This gear splits the drive between the two tracks of a carrier. It runs in oil in the middle of the gearbox; 30 are needed a year.

- Driven by a 17-tooth pinion, module 2, 20° pressure angle, 28 mm wide, on a shaft 93 mm away.
- Sits on a shaft whose 21.04 mm seat reaches 8 mm to each side of the gear's middle.
- On each side, a sliding pinion takes the drive by three square dogs of 40° arc, between 27.2 and 36 mm in diameter. When engaged, their tips are 8.5 mm from the gear's middle and the pinion's toothed body rests at 12 mm. The pinion withdraws outwards to free its track.

The dogs must find their way in while turning. Worst torque is 149 N m, all through one side when one track carries the whole machine.

A 93 mm centre distance at module 2 leaves 76 teeth, 156 mm over the tips. The width is 24 mm, so each pinion rests on a face. At 149 N m the tooth force is 149 / 0.076 = 1,960 N, about 100 MPa at the root.

The dogs are the harder case. Three share 9,400 N on faces of about 4.4 × 3.5 mm, or 200 MPa, with repeated knocks. Hence 16MnCr5, turned, milled, hobbed and case hardened, with the bore ground.

Each face has three pockets of 64° arc, which gives a 40° dog 24° in which to drop in. They are 4 mm deep, 0.5 mm more than the dog. Their corners have a 5.5 mm radius for the cutter, and lie far enough out to leave the flank straight past the dog's edge.

The 21 mm bore is a press fit that only locates the gear, since torque leaves through the dogs. Nine 25 mm holes lighten the web.

The part in CadQuery (millimetres):

```python
"""Centre gear."""

import math
import cadquery as cq

BACKLASH = 0.15
MODULE = 2
CENTRE_TEETH = 76
CENTRE_W = 24
DOGS = 3
DOG_L = 3.5
POCKET_ARC, POCKET_R, POCKET_CORNER, POCKET_DEPTH = 64, 25, 5.5, DOG_L + 0.5


def polar(r, degrees):
    return (r * math.cos(math.radians(degrees)), r * math.sin(math.radians(degrees)))


def hob(blank, module, count, start, end):
    """Cuts 20 degree involute teeth into the blank between two heights."""
    pitch = module * count / 2
    base, tip, root = pitch * math.cos(math.radians(20)), pitch + module + 0.4, pitch - 1.25 * module
    involute = lambda r: math.tan(a := math.acos(min(base / r, 1))) - a
    gap = lambda r: math.degrees((math.pi / 2 + BACKLASH / module) / count - involute(pitch) + involute(r))
    foot = max(base, root + 0.3 * module)
    middle = (foot + tip) / 2
    cutter = (
        cq.Workplane("XY", origin=(0, 0, start))
        .moveTo(*polar(root, -gap(foot) * 0.72))
        .lineTo(*polar(foot, -gap(foot)))
        .threePointArc(polar(middle, -gap(middle)), polar(tip, -gap(tip)))
        .lineTo(*polar(tip, gap(tip)))
        .threePointArc(polar(middle, gap(middle)), polar(foot, gap(foot)))
        .lineTo(*polar(root, gap(foot) * 0.72))
        .close()
        .extrude(end - start)
    )
    gaps = [cutter.rotate((0, 0, 0), (0, 0, 1), (k + 0.5) * 360 / count).val() for k in range(count)]
    return blank.cut(cq.Workplane("XY").newObject(gaps))


def tip_d(module, count):
    return module * (count + 2)


def make_lightened(d, bore, width, count, r, hole_d, edge=0.5):
    return (
        cq.Workplane("XY", origin=(0, 0, -width / 2))
        .circle(d / 2)
        .circle(bore / 2)
        .extrude(width)
        .faces("|Z")
        .edges()
        .chamfer(edge)
        .faces(">Z")
        .workplane(origin=(0, 0, width / 2))
        .polarArray(r, 0, 360, count)
        .hole(hole_d)
    )


CENTRE_SEAT, CENTRE_WEB, CENTRE_HOLES = 21, CENTRE_W / 2 - POCKET_DEPTH, (9, 51, 25)

gear = make_lightened(tip_d(MODULE, CENTRE_TEETH), CENTRE_SEAT, CENTRE_W, *CENTRE_HOLES)
gear = hob(gear, MODULE, CENTRE_TEETH, -CENTRE_W / 2, CENTRE_W / 2)

# takes one of a pinion's dogs
pocket = (
    cq.Workplane("XY", origin=(0, 0, CENTRE_WEB))
    .moveTo(0, 0)
    .lineTo(*polar(POCKET_R, -POCKET_ARC / 2))
    .threePointArc((POCKET_R, 0), polar(POCKET_R, POCKET_ARC / 2))
    .close()
    .extrude(POCKET_DEPTH)
    .edges("|Z")
    .edges(">X")
    .fillet(POCKET_CORNER)
)
for k in range(DOGS):
    turned = pocket.rotate((0, 0, 0), (0, 0, 1), 360 * k / DOGS)
    gear = gear.cut(turned).cut(turned.mirror("XY"))

result = gear
```
